- Turns the drive through a right angle inside a small gearmotor, and passes it on to a spur gear.
- Runs loose on a fixed 2 mm steel pin. Heights are from the motor's axis, which crosses the pin.
- Driver: 9-tooth pinion, module 0.5, 20 degrees, 2.9 mm tip radius, lying 5.3 to 9.9 mm from the pin. Ratio 28:9.
- Driven: 36-tooth wheel, module 0.5, shifted -0.4, on an axis 11.75 mm away, between heights -0.6 and 1.4. Ratio 36:11.
- A housing boss ends at height 7.4; another gear on the pin begins at -1.1.
- The neighbouring axis carries a hub 6.2 mm across.
- 2.5 mN m from the stalled motor; about 3,100 rpm. Greased for life.

A face gear works only at the right depth, so I let the load set it. The motor's pinion pushes the crown away along the pin, and a long hub stops it on the housing boss with the teeth at full depth.

It is one acetal moulding: 28 face teeth between 6.8 and 8.1 mm radius on a 1.25 mm plate, with an 11-tooth spur pinion below. The plate's 8.2 mm radius leaves 0.45 mm to the next hub. The spur teeth are shifted 0.4 module, which leaves 1.2 mm between root and bore.

The 2.1 mm bore is 8.4 mm long. With 0.1 mm of play the crown can tip only 0.1/8.4 x 7.5 = 0.09 mm at its teeth.

Only a 4.6 mm ring at the hub's end touches the boss. The ledge round it lies 0.5 mm lower and takes the gate, so the stub can't rub. End float below is 0.1 mm.

CAD program (FreeCAD, mm):

```python
"""Crown gear. Its teeth are at full depth when their thrust seats the long hub on the case's boss."""

import FreeCAD as App
import Part
from FreeCAD import Vector
from math import acos, cos, degrees, hypot, pi, radians, sin, tan


class Gear:
    def __init__(self, teeth, module, shift, addendum, dedendum):
        self.teeth = teeth
        self.module = module
        self.shift = shift
        self.addendum = addendum
        self.dedendum = dedendum


DRAFT = 0.6
LEAD_IN = 0.3
MODULE = 0.5
PRESSURE = 20
BACKLASH = 0.05
ROOT_FILLET = 0.35
MOTOR_PINION, CROWN_TEETH = Gear(9, MODULE, 0.4, 0.9, 1.25), 28
CROWN_PINION = Gear(11, MODULE, 0.4, 0.95, 1.35)
CROWN_RATIO = CROWN_TEETH / MOTOR_PINION.teeth
PIN_D = 2
RUN = 0.1
HUB_D, THRUST_D, GATE_SINK = 6.2, 4.6, 0.5  # a hub's thrust ring stands above the ledge that is gated, so that the stub touches nothing
CROWN_TOP, CROWN_BACK, CROWN_ROOT, CROWN_FOOT = 7.4, 4.3, 3.05, -1
CROWN_R, CROWN_INSIDE, CROWN_OUTSIDE = 8.2, 6.8, 8.1


def polar(radius, angle):
    return Vector(radius * cos(angle), radius * sin(angle), 0)


def boss(d, root, tip):
    """A drafted round boss, d across at its tip."""
    height = tip - root
    return Part.makeCone(d / 2 + height * tan(radians(DRAFT)), d / 2, height, Vector(0, 0, root))


def bore(d, mouth, floor, lead=LEAD_IN):
    """What a core pin takes away: a hole with a lead-in at its mouth."""
    hole = Part.makeCylinder(d / 2, mouth - floor, Vector(0, 0, floor))
    return hole.fuse(Part.makeCone(d / 2, d / 2 + lead, lead, Vector(0, 0, mouth - lead)))


def radius_at(gear, height):
    """The radius that lies so many modules outside the gear's shifted pitch circle."""
    return gear.module * (gear.teeth / 2 + gear.shift + height)


def base_radius(gear):
    return gear.module * gear.teeth / 2 * cos(radians(PRESSURE))


def half_tooth(gear, radius):
    """Half the angle that an involute tooth fills at that radius."""
    angle, roll = radians(PRESSURE), acos(min(1, base_radius(gear) / radius))
    thickness = gear.module * (pi / 2 + 2 * gear.shift * tan(angle)) - BACKLASH
    return thickness / (gear.module * gear.teeth) + tan(angle) - angle - tan(roll) + roll


def gear_outline(gear):
    """A spur gear's section with sharp roots, and a tooth on +x."""
    root, tip, corner = radius_at(gear, -gear.dedendum), radius_at(gear, gear.addendum), ROOT_FILLET * gear.module
    undercut = base_radius(gear) > root + corner  # the flank runs on radially inside the base circle
    start = base_radius(gear) if undercut else root
    flank = [(r, half_tooth(gear, r)) for r in (start, (start + tip) / 2, tip)]
    step, foot, land = 2 * pi / gear.teeth, flank[0][1], flank[-1][1]
    edges = []
    for middle in (k * step for k in range(gear.teeth)):
        if undercut:
            edges.append(Part.makeLine(polar(root, middle - foot), polar(start, middle - foot)))
        edges.append(Part.Arc(*[polar(r, middle - half) for r, half in flank]).toShape())
        edges.append(Part.makeLine(polar(tip, middle - land), polar(tip, middle + land)))
        edges.append(Part.Arc(*[polar(r, middle + half) for r, half in reversed(flank)]).toShape())
        if undercut:
            edges.append(Part.makeLine(polar(start, middle + foot), polar(root, middle + foot)))
        edges.append(Part.makeLine(polar(root, middle + foot), polar(root, middle + step - foot)))
    return Part.Face(Part.Wire(edges))


def spur(gear, low, high):
    """A spur gear with rounded roots."""
    teeth = gear_outline(gear).translated(Vector(0, 0, low)).extrude(Vector(0, 0, high - low))
    root, middle = radius_at(gear, -gear.dedendum), (low + high) / 2
    corners = [
        e for e in teeth.Edges
        if abs(e.CenterOfMass.z - middle) < 0.01 and hypot(e.CenterOfMass.x, e.CenterOfMass.y) < root + 0.01
    ]
    return teeth.makeFillet(ROOT_FILLET * gear.module, corners)


def gear_hub(web, top):
    """A hub that stands on a gear's web, with its ledge and thrust ring."""
    return boss(HUB_D, web, top - GATE_SINK).fuse(boss(THRUST_D, top - GATE_SINK, top))


def crown_tooth():
    """A face gear's tooth: at each radius it is the rack on which the motor's pinion rolls there."""
    tip = radius_at(MOTOR_PINION, -1)
    sections = []
    for radius in (CROWN_INSIDE, CROWN_OUTSIDE):
        rolling = radius / CROWN_RATIO
        slope = tan(acos(base_radius(MOTOR_PINION) / rolling))
        half = rolling * (pi / MOTOR_PINION.teeth - half_tooth(MOTOR_PINION, rolling)) - BACKLASH
        flank = [(half + (z - rolling) * slope, z) for z in (tip, CROWN_ROOT)]
        points = [Vector(radius, y, z) for y, z in flank + [(-y, z) for y, z in reversed(flank)]]
        sections.append(Part.makePolygon(points + points[:1]))
    return Part.makeLoft(sections, True, True)


web = Part.makeCylinder(CROWN_R, CROWN_BACK - CROWN_ROOT, Vector(0, 0, CROWN_ROOT))
tooth = crown_tooth()
teeth = [tooth.rotated(Vector(0, 0, 0), Vector(0, 0, 1), degrees(2 * pi * k / CROWN_TEETH)) for k in range(CROWN_TEETH)]
gear = web.multiFuse([gear_hub(CROWN_BACK, CROWN_TOP), *teeth, spur(CROWN_PINION, CROWN_FOOT, CROWN_ROOT)])
gear = gear.removeSplitter()
gear = gear.cut(bore(PIN_D + RUN, CROWN_TOP, CROWN_FOOT, LEAD_IN / 2))

result = gear.removeSplitter()
Part.show(result)
```
